When the robot runs into a kerb, its front castor is knocked backwards. One brace on each side must lead that knock from the castor's seat into the main frame. Make 400 a year; one piece for both sides would help the stores.

Datum: the robot's middle, and the upright plane of the frame's front faces. In that plane a floor tube ends 163 mm out and a post carries on to 183 mm. The brace meets them centred 157 mm out. The seat's flange is a parallel plane 137 mm ahead; the brace meets it centred 42 mm out. The flange ends 55 mm out and has a notch up to 26 mm out. Floor tube and contact areas are 20 mm high, and everything is S235.

The worst knock is 2,200 N along the brace.

The two contact points are 137 mm apart lengthwise and 115 mm sideways, so the brace lies at 40°. Both faces it meets are parallel. Each end is therefore cut 40° off square, and the cuts are parallel too. Turned over, the same piece fits the other side.

I use S235 tube, 20 × 20 × 1.2 mm, 179 mm along its axis. 2,200 N on about 86 mm² is 26 MPa, and at this length buckling is far off. The slanted ends are 26 mm wide. At the flange they land between the notch and the outer edge.

Welding shuts both ends, so the trapped air needs a way out. There is a 4 mm hole in the upper wall and another in the lower, 40 mm along, so one faces down whichever side the piece goes on.

The model, in build123d:

```python
"""Castor brace. x runs forwards along the tube from the middle of its rear end, z is up; as drawn it fits the robot's right side."""

from math import cos, radians, sin, tan
from build123d import *

CUT, KEEP = Mode.SUBTRACT, Mode.INTERSECT
SIDES = (-1, 1)  # right, left
UP = (0, 0, 1)
DOWN = (0, 0, -1)
RIVET_HOLE = {5: 7, 6: 9}
RIVET_HEAD = {5: 1, 6: 1.5}
VENT_D = 4
NUT_ROOM = 12
DECK_Z = 325
DECK_T = 2
DECK_REAR = -53
DECK_KNEE = 358
DECK_Y = 192
TAPER = 23
LEG_SCREW_Z = 273
TUBE, TUBE_WALL = 20, 1.2
RAIL_Y = 173
TOP_Z, MID_Z, LOW_Z = DECK_Z - DECK_T - RIVET_HEAD[6] - TUBE / 2, 273, 210
REAR_POST_X, FRONT_POST_X, FRONT_POST_Z = DECK_REAR + DECK_T + RIVET_HEAD[5] + TUBE / 2, 258, 182
NOSE_X = 508
NOSE_BOLT_Y = 53
RAIL_KNEE = DECK_KNEE - (DECK_Y - RAIL_Y) * tan(radians(TAPER / 2))
NOSE_CROSS_Y = RAIL_Y - (NOSE_X - RAIL_KNEE) * tan(radians(TAPER)) + TUBE / 2 / cos(radians(TAPER))
CROSS_Y = RAIL_Y - TUBE / 2
FRAME_FLOOR = LOW_Z - TUBE / 2
PLATE_T = 5
BRACE_ANGLE = 40
SEAT_FLANGE_X = 405
CASTOR_H = 235  # total height, floor to plate top
BAY_SCREW_Y = 114
BOX_SCREW_Y = 124
HATCH_SCREW_X = (141, 249)
HATCH_SCREW_S = 25
LAMP_AT = (9, -146)
LAMP_HOLES = 54


def rod(d, start, end, axis="z", at=(0, 0), mode=Mode.ADD):
    """A cylinder between two stations of an axis; at: the other two coordinates."""
    middle = list(at)
    middle.insert("xyz".index(axis), (start + end) / 2)
    with Locations(tuple(middle)):
        Cylinder(d / 2, abs(end - start), rotation={"x": (0, 90, 0), "y": (90, 0, 0), "z": (0, 0, 0)}[axis], mode=mode)


def about(size, middle=0):
    return middle - size / 2, middle + size / 2


def rounded_path(corners, radii, closed):
    """Straight runs between the corners, joined by arcs."""
    corners, stations = [Vector(c) for c in corners], []
    for i, (p, r) in enumerate(zip(corners, radii)):
        if not r:
            stations.append((p,))
            continue
        back, on = (corners[i - 1] - p).normalized(), (corners[(i + 1) % len(corners)] - p).normalized()
        half = radians(back.get_angle(on)) / 2
        stations.append((p + back * (r / tan(half)), p + (back + on).normalized() * (r / sin(half) - r), p + on * (r / tan(half))))
    with BuildLine() as path:
        for here, there in zip(stations, stations[1:] + [stations[0] if closed else None]):
            if len(here) == 3:
                ThreePointArc(*here)
            if there and (there[0] - here[-1]).length > 1e-6:
                Line(here[-1], there[0])
    return path.wire()


def outline(points, plane=Plane.XY):
    """A closed sketch through corners (u, v) or (u, v, radius)."""
    face = Face(rounded_path([p[:2] for p in points], [p[2] if len(p) > 2 else 0 for p in points], True))
    return plane * (face if face.normal_at().Z > 0 else -face)


POST_TOP, LOW_TOP = TOP_Z - TUBE / 2, LOW_Z + TUBE / 2
NOSE_RAIL_L = (NOSE_X - TUBE / 2 - RAIL_KNEE) / cos(radians(TAPER))
NOSE_RAIL_HOLE = HATCH_SCREW_S - (DECK_Y - RAIL_Y) * tan(radians(TAPER / 2))
BRACE_L = (SEAT_FLANGE_X - FRONT_POST_X - TUBE / 2) / cos(radians(BRACE_ANGLE))
TUBES = {
    "Top rail": ((REAR_POST_X - TUBE / 2, RAIL_KNEE), (0, 0),
                 [(REAR_POST_X, RIVET_HOLE[6], UP)] + [(x, NUT_ROOM, UP) for x in (*about(LAMP_HOLES, LAMP_AT[0]), *HATCH_SCREW_X)]),
    "Side rail": ((REAR_POST_X + TUBE / 2, FRONT_POST_X - TUBE / 2), (0, 0), [(REAR_POST_X + 2 * TUBE, VENT_D, DOWN)]),
    "Rear post": ((FRAME_FLOOR, POST_TOP), (0, 0), [(LEG_SCREW_Z, RIVET_HOLE[5], UP)]),
    "Front post": ((FRONT_POST_Z, POST_TOP), (0, 0), []),
    "Upper spacer": ((MID_Z + TUBE / 2, POST_TOP), (0, 0), [((MID_Z + TOP_Z) / 2, VENT_D, DOWN)]),
    "Lower spacer": ((LOW_TOP, MID_Z - TUBE / 2), (0, 0), [((LOW_Z + MID_Z) / 2, VENT_D, DOWN)]),
    "Rear cross tube": ((-CROSS_Y, CROSS_Y), (0, 0), [(0, VENT_D, DOWN)]),
    "Top cross tube": ((-CROSS_Y, CROSS_Y), (0, 0), [(0, VENT_D, DOWN)]),
    "Floor cross tube": ((-CROSS_Y, CROSS_Y), (0, 0),
                         [(s * BOX_SCREW_Y, RIVET_HOLE[5], UP) for s in SIDES] + [(s * BAY_SCREW_Y, RIVET_HOLE[5], DOWN) for s in SIDES] + [(0, VENT_D, DOWN)]),
    "Right nose rail": ((0, NOSE_RAIL_L), (TAPER, TAPER), [(NOSE_RAIL_HOLE, NUT_ROOM, UP)]),
    "Left nose rail": ((0, NOSE_RAIL_L), (-TAPER, -TAPER), [(NOSE_RAIL_HOLE, NUT_ROOM, UP)]),
    "Nose cross tube": ((-NOSE_CROSS_Y, NOSE_CROSS_Y), (-TAPER, TAPER), [(s * NOSE_BOLT_Y, RIVET_HOLE[6], UP) for s in SIDES]),
    "Castor brace": ((0, BRACE_L), (BRACE_ANGLE, BRACE_ANGLE), [(2 * TUBE, VENT_D, UP), (2 * TUBE, VENT_D, DOWN)]),
    "Nose post": ((CASTOR_H + PLATE_T, POST_TOP), (0, 0), [(MID_Z, VENT_D, UP)]),
}
name = "Castor brace"

(start, end), mitres, drilled = TUBES[name]
first, last = (TUBE * tan(radians(m)) for m in mitres)
with BuildPart() as tube:
    with BuildSketch(Plane.YZ.offset(start - TUBE)):
        RectangleRounded(TUBE, TUBE, 2 * TUBE_WALL)
        RectangleRounded(TUBE - 2 * TUBE_WALL, TUBE - 2 * TUBE_WALL, TUBE_WALL, mode=CUT)
    extrude(amount=end - start + 2 * TUBE)
    extrude(outline([(start - first, -TUBE), (end - last, -TUBE), (end + last, TUBE), (start + first, TUBE)]), amount=TUBE, both=True, mode=KEEP)
    for x, d, wall in drilled:
        rod(d, 0, wall[2] * TUBE, at=(x, 0), mode=CUT)

result = tube.part
```
